One plate holds a wheel's fixed axle and its gearmotor, and so sets the spacing of their gears. Zero is the axle's centre, 75 mm above the floor; x runs along the plate, y up.

- Axle: 32 mm spigot, 60 mm flange on the inner face, four M5 screws from inside on a 46 mm circle at 45°.
- Gearmotor: at x 72, inner face, 60 mm round, 40 mm pilot, M5 threads on a 52 mm circle at 45°. Its 39 mm pinion turns 1 mm off the outer face, and the wheel's 111 mm gear turns about the axle 2 mm off it.
- Cross members bear on both ends, x ±110. M5 screws enter at y −37, −7 and 23, and 5 mm dowels at −22 and 8.
- A guard needs M4 threads in the outer face at (−68, 0) and (78, −34). Its 2.5 mm wall stands on that face, 2 mm clear round both gears.
- A carrier plate lies above, its underside at y 37 when level. The wheels rock under it about a lengthwise axis, 108 mm in from the carrier's edge, and this plate's top edge is the stop: about 3.2° each way.

The tyre carries 1.1 kN, 45 mm outside the plate's middle. 240 a year.

The gears need their 72 mm spacing held, so both seats are bored in one set-up. I mill the plate from S235 flat bar, 220 × 75 × 10 mm, and drill the ends in a jig. Ten millimetres takes M5 threads and dowels in the edge, with 2.5 mm of metal on either side.

The top edge is at y 31. That just backs the gearmotor's 30 mm radius and leaves 6 mm under the level carrier. At 108 mm from the rocking axis, that lets the wheels rock 3.2° before the edge meets it. The bottom edge at −44 leaves room for the lowest end screw and keeps 31 mm off the floor.

The wheel's gear sweeps over two of the gearmotor's screw heads, and the guard's wall stands over the other two, so all four go into counterbores 5.5 mm deep. The axle's screws come from inside into tapped holes.

Both seats have their 0.5 mm lead-ins on the inner face (z −10), where the axle and the gearmotor enter. On the outer face (z 0) they would guide neither.

The tyre's offset twists each half of the plate with 0.55 kN × 45 mm = 25 N m. At the 40 mm bore, the weakest section, that gives about 33 MPa.

CAD program (CadQuery, mm):

```python
"""Side plate."""

import cadquery as cq

CLEAR = {3: 3.4, 4: 4.5, 5: 5.5, 6: 6.6, 8: 9, 10: 11, 12: 13.5}  # ISO 273 clearance holes
LEAD_IN = 0.5
WHEEL_D = 150
AXLE_Z = WHEEL_D / 2
MODULE = 1.5
WHEEL_TEETH = 72
PINION_TEETH = 24
MOTOR_OFFSET = MODULE * (WHEEL_TEETH + PINION_TEETH) / 2
SIDE_T = 10
SIDE_L = 220
SIDE_Z = (31, 106)
SIDE_END_HOLES, SIDE_THREAD = (38, 68, 98), 11
DOWEL_D = 5
DOWEL_AT = (53, 83)
DOWEL_DEPTH = 10
STUB_D = 32
STUB_PCD = 46
GEARBOX_PILOT, GEARBOX_PCD, GEARBOX_SINK, GEARBOX_SINK_D = 40, 52, 5.5, 9  # 60 mm planetary gearbox face
GUARD_SCREWS = [(-68, 0), (78, -34)]


low, high = SIDE_Z[0] - AXLE_Z, SIDE_Z[1] - AXLE_Z
plate = (
    cq.Workplane("XY")
    .center(0, (low + high) / 2)
    .rect(SIDE_L, high - low)
    .extrude(-SIDE_T)
    # the axle enters from the inner face
    .faces("<Z")
    .workplane(origin=(0, 0, 0))
    .cskHole(STUB_D, STUB_D + 2 * LEAD_IN, 90)
    .faces(">Z")
    .workplane(origin=(0, 0, 0))
    .polarArray(STUB_PCD / 2, 45, 360, 4)
    .hole(5)
    .faces(">Z")
    .workplane(origin=(0, 0, 0))
    .pushPoints(GUARD_SCREWS)
    .hole(4)
    # so does the gearmotor
    .faces("<Z")
    .workplane(origin=(MOTOR_OFFSET, 0, 0))
    .cskHole(GEARBOX_PILOT, GEARBOX_PILOT + 2 * LEAD_IN, 90)
    .faces(">Z")
    .workplane(origin=(MOTOR_OFFSET, 0, 0))
    .polarArray(GEARBOX_PCD / 2, 45, 360, 4)
    .cboreHole(CLEAR[5], GEARBOX_SINK_D, GEARBOX_SINK)
)

end_holes = (
    cq.Workplane("YZ", origin=(SIDE_L / 2, 0, -SIDE_T / 2))
    .pushPoints([(z - AXLE_Z, 0) for z in SIDE_END_HOLES])
    .circle(5 / 2)
    .extrude(-SIDE_THREAD)
)
for z in DOWEL_AT:
    dowel_hole = (
        cq.Workplane("XY", origin=(SIDE_L / 2, z - AXLE_Z, -SIDE_T / 2))
        .polyline([
            (0, 0),
            (0, DOWEL_D / 2),
            (-DOWEL_DEPTH, DOWEL_D / 2),
            (-DOWEL_DEPTH - 0.3 * DOWEL_D, 0),  # the drill's point
        ])
        .close()
        .revolve(360, (0, 0, 0), (1, 0, 0))
    )
    end_holes = end_holes.union(dowel_hole)

result = plate.cut(end_holes).cut(end_holes.mirror("YZ"))
```
